A radio link has to stand at the rim of a robot's round base deck, clear of the metal cage. Design its support. The origin is the deck's centre, on its top face; x points outward and z up.

- Deck: 400 mm across, with M4 threads at x = 150, y = 51 and at x = 181, y = 48.
- Radio: 40 × 40 × 76 mm, 80 g, edges rounded to 4 mm. Its centre is at x = 207, y = 42. The outward face has two M4 threads, 18 and 58 mm above its underside.
- The radio's underside may stand up to 10 mm above the deck.
- People will catch hold of it: allow 50 N downward at the outer edge.
- Rain and road dust.
- Five a year, with no press tools.

The radio's threads face outward and the deck's lie inboard, so one angle of sheet joins them: a foot on the deck and a wall up the radio's outer side. It is laser-cut from 5052-H32, which bends without cracking if the radius is large enough, folded once and anodised.

The sheet is 4 mm thick and 46 mm wide, 3 mm more than the radio on each side. The foot runs from x = 140 to the wall, whose outer face is at x = 231. At y = 42 the deck ends at x = 195.5, so 35.5 mm overhangs. A 50 N push bends the foot there with 50 × 35.5 / 123 mm³ = 14 MPa.

The bend's radius is 6 mm inside and 10 mm outside. A 4 mm inside radius, like that of the radio's edges, would let the radio sit 2 mm lower, but it is too tight for the sheet: at 4 mm thick, 5052-H32 needs about 1.5 times its thickness, 6 mm, or the fold may crack.

The radio hangs on the wall's two screws, 2.5 mm above the foot, so that its edge clears the bend. Its underside stands 6.5 mm above the deck, within the 10 mm allowed, and its top 82.5 mm. At that height its inboard corner would touch the lead of the brake resistor's cut-out, which crosses it; the wiring's designer is asked to lay that lead 2 mm higher.

The wall is 74 mm high and shades the radio on its outer side. The link's range in that direction has to be tested.

People will catch hold of this wall, and square corners and laser-cut edges could cut their hands. So its two upper corners are rounded to 5 mm, and the sheet's outline is broken by 0.5 mm on both faces.

The part in OpenSCAD (millimetres):

```openscad
// Radio shelf.

$fn = 96;
eps = 0.01;

RADIO = [40, 40, 76];
RADIO_AT = [207, 42];
RADIO_SCREWS = [18, 58];
SHELF_T = 4;
SHELF_W = 46;
SHELF_X = 140;
SHELF_H = 74;
SHELF_SCREWS = [[150, 51], [181, 48]];
CLEAR = 4.5; // M4

SHELF_WALL_X = RADIO_AT[0] + RADIO[0] / 2;
SHELF_BEND_R = 6; // 1.5 thicknesses, or the fold may crack
SHELF_CORNER = 5; // hands catch hold of the wall
SHELF_BREAK = 0.5;
RADIO_Z = SHELF_T + 2.5; // the radio's edge clears the bend

// The bend's axis, where the foot and the wall end
BEND_X = SHELF_WALL_X - SHELF_BEND_R;
BEND_Z = SHELF_T + SHELF_BEND_R;

module bore(d, z0, z1) {
    translate([0, 0, z0 - eps])
        cylinder(d = d, h = z1 - z0 + 2 * eps);
}

// A block of the foot, set in from its end, sides and faces
module foot_block(end, side, face) {
    translate([SHELF_X + end, RADIO_AT[1] - SHELF_W / 2 + side, face])
        cube([BEND_X - SHELF_X - end, SHELF_W - 2 * side, SHELF_T - 2 * face]);
}

module foot() {
    hull() {
        foot_block(0, SHELF_BREAK, SHELF_BREAK);
        foot_block(SHELF_BREAK, 0, SHELF_BREAK);
        foot_block(SHELF_BREAK, SHELF_BREAK, 0);
    }
}

module bend() {
    translate([BEND_X, RADIO_AT[1], BEND_Z])
        rotate([90, 0, 0])
            rotate_extrude(angle = -90)
                translate([SHELF_BEND_R + SHELF_T / 2, 0])
                    hull() {
                        square([SHELF_T - 2 * SHELF_BREAK, SHELF_W], center = true);
                        square([SHELF_T, SHELF_W - 2 * SHELF_BREAK], center = true);
                    }
}

// A plate of the wall, set in from its rim and faces
module wall_plate(rim, face) {
    translate([SHELF_WALL_X + face, RADIO_AT[1], 0])
        rotate([90, 0, 90])
            linear_extrude(SHELF_T - 2 * face)
                hull() {
                    translate([-SHELF_W / 2 + rim, BEND_Z])
                        square([SHELF_W - 2 * rim, 1]);
                    for (side = [-1, 1])
                        translate([side * (SHELF_W / 2 - SHELF_CORNER), SHELF_H - SHELF_CORNER])
                            circle(SHELF_CORNER - rim);
                }
}

module wall() {
    hull() {
        wall_plate(0, SHELF_BREAK);
        wall_plate(SHELF_BREAK, 0);
    }
}

// An angle of sheet; x and y are the base deck's.
module radio_shelf() {
    difference() {
        // From the wall's top the chamfer runs on round the corners and down both sides to the foot's end
        union() {
            foot();
            bend();
            wall();
        }
        for (at = SHELF_SCREWS)
            translate(at)
                bore(CLEAR, 0, SHELF_T);
        for (z = RADIO_SCREWS)
            translate([SHELF_WALL_X, RADIO_AT[1], RADIO_Z + z])
                rotate([0, 90, 0])
                    bore(CLEAR, 0, SHELF_T);
    }
}

radio_shelf();
```
